Operators lift a sealed wafer pod, 2.35 kg when full, with one gloved hand. Its handle stands in a round recess in the roof, 135 mm across and 11.5 mm deep. Measure from the centre of the recess floor, x along the handle.
- The roof has 4.5 mm holes at x = ±46 mm, y = 0, reached from inside the pod. From the recess floor to the seat on the inside is 4.2 mm.
- Round each hole lies an 18 mm silicone washer that stands 0.3 mm proud. The handle must press it down, since the pod has to stay airtight.
- Fingers need at least 80 x 25 mm under the grip.
- The worst jerk is 100 N upward on the grip.
- Nothing may rattle.
- Use is at 15 to 40 °C, with a wash in deionised water every three months and drying at 60 °C.
- We need 5,000 a year.

A solid grip this thick would cool slowly and show sink marks. The handle is therefore a channel with 2.5 mm walls, injection moulded in dissipative polycarbonate, which stands drying at 60 °C.

The channel is open upward, so the fingers meet a closed underside with 6 mm roundings. It is 25 mm wide and 11 mm deep. Taken as a beam over the 83 mm between the legs, it sees 100 x 83 / 4 = 2,075 N mm, and 2,075 / 133 mm³ = 16 MPa, about a quarter of polycarbonate's yield stress. The opening is 82 x 26 mm.

The ends are widest 27 mm above the floor, where the mould parts. One half frees the channel and the other the underside, without slides.

Each leg has a screw boss of 8.6 mm, whose wall of (8.6 - 3.4) / 2 = 2.6 mm matches the rest. A 4 x 16 mm tapping screw from inside enters it by 16 - 4.2 = 11.8 mm and pulls the foot onto the washer. The holes are blind, so air can't escape through the top of the boss.

CAD program (build123d, mm):

```python
"""Handle. The centre of the recess floor lies at x = y = 0, z = RECESS_Z."""

from math import radians, tan
from build123d import *

DRAFT = 1
RIB_DRAFT = 0.5
UP = (Align.CENTER, Align.CENTER, Align.MIN)
RECESS_Z = 172.5
HANDLE_Z, KNEE_Z, GRIP_Z = 209.5, 199.5, 198.5
HANDLE_X, KNEE_X, GRIP_X, HANDLE_W = 51.5, 57, 41.5, 25
HANDLE_T, HANDLE_R, GRIP_R = 2.5, 3, 6
HANDLE_SCREW_X = 46
HANDLE_BOSS_D, HANDLE_BOSS_H, HANDLE_PILOT_D = 8.6, 15, 3.4


def level(z):
    return Plane.XY.offset(z)


def pilot(d, depth):
    """A drafted blind hole of mean diameter d, sunk along the location's z."""
    flare = depth / 2 * tan(radians(RIB_DRAFT))
    return Cone(d / 2 + flare, d / 2 - flare, depth, align=UP, mode=Mode.SUBTRACT)


def handle_arch(inset):
    """The grip and legs as a solid arch, or with an inset of one wall the channel in it."""
    with BuildPart() as arch:
        with BuildSketch(level(HANDLE_Z)):
            Rectangle(2 * KNEE_X + 2, HANDLE_W - 2 * inset)
        extrude(amount=RECESS_Z + inset - HANDLE_Z, taper=RIB_DRAFT)
        with BuildSketch(Plane.XZ) as opening:
            with Locations((0, RECESS_Z)):
                Trapezoid(2 * (GRIP_X + inset), GRIP_Z + inset - RECESS_Z, 90 - DRAFT, align=(Align.CENTER, Align.MIN))
            fillet(opening.vertices().group_by(Axis.Y)[-1], HANDLE_R + inset)
        extrude(amount=HANDLE_W, both=True, mode=Mode.SUBTRACT)
        rim = arch.edges(Select.LAST).filter_by(lambda e: abs(e.center().Y) > 1 and e.center().Z > RECESS_Z + inset + 1)
        fillet(rim, GRIP_R - inset)
    return arch.part


def handle_outline():
    """The handle as seen from the front."""
    with BuildSketch(Plane.XZ) as outline:
        right = [(HANDLE_X, RECESS_Z), (KNEE_X, KNEE_Z), (HANDLE_X, HANDLE_Z)]
        Polygon(*right, *[(-x, z) for x, z in reversed(right)], align=None)
        fillet(outline.vertices(), HANDLE_R)
    return outline.sketch


with BuildPart() as handle:
    extrude(handle_outline(), HANDLE_W, both=True)
    add(handle_arch(0), mode=Mode.INTERSECT)
    add(handle_arch(HANDLE_T), mode=Mode.SUBTRACT)
    # Blind screw bosses in the legs
    with BuildSketch(level(RECESS_Z + HANDLE_T)):
        with GridLocations(2 * HANDLE_SCREW_X, 0, 2, 1):
            Circle(HANDLE_BOSS_D / 2)
    extrude(amount=HANDLE_BOSS_H - HANDLE_T, taper=DRAFT)
    with Locations(level(RECESS_Z)), GridLocations(2 * HANDLE_SCREW_X, 0, 2, 1):
        pilot(HANDLE_PILOT_D, HANDLE_BOSS_H - 2)

result = handle.part
```
